The foot pedal of a hydraulic lift swings on a fixed pin 15.8 mm in diameter. The pedal's lever is a 10 mm steel plate on the middle plane, and it needs a bearing on that pin.
- The hydraulic unit's straps stand either side, inner faces 30 mm from the middle plane.
- Links run beside the lever. Keep within 20 mm of the pin's axis.
- A hard tread is 700 N, applied 52 mm to one side of the middle plane. The pin then carries about 7.5 kN.
- The swing is 23 degrees, some fifty strokes for each lift, with little care and grit about.
- Quantity: 300 a year.

The tread is off centre, so the bearing has to resist twist as well as load. The twist is 700 N × 52 mm = 36 N m. On the bare 10 mm plate it would press the hole's edges with about 137 MPa, on top of 47 MPa from the 7.5 kN, and the pedal would soon wobble.

A hub that fills the gap between the straps spreads both. At 59 mm long it has 0.5 mm of play at each end, and the pressures fall to about 4 and 8 MPa. At those figures plain S235 running on the steel pin is enough, without a bush.

It is turned from bar to 26 mm outside, with a 16.1 mm bore for easy running. That leaves 5 mm of wall, enough to weld the lever plate round its middle without closing the bore. Both ends are chamfered 0.5 mm, inside and out. The bore is masked when the pedal lever is powder coated.

CAD program (CadQuery, mm):

```python
"""Pedal hub. The pin's axis is Z; one end is at z = 0, so the middle plane is at z = 29.5."""

import cadquery as cq

PIN_D = 16
STRAP_Y = 30
PEDAL_HUB_D = 26


def sleeve(d, bore, length, edge=0.5):
    return (
        cq.Workplane("XY")
        .circle(d / 2)
        .circle(bore / 2)
        .extrude(length)
        .faces("<Z or >Z")
        .edges()
        .chamfer(edge)
    )


result = sleeve(PEDAL_HUB_D, PIN_D + 0.1, 2 * STRAP_Y - 1)
```
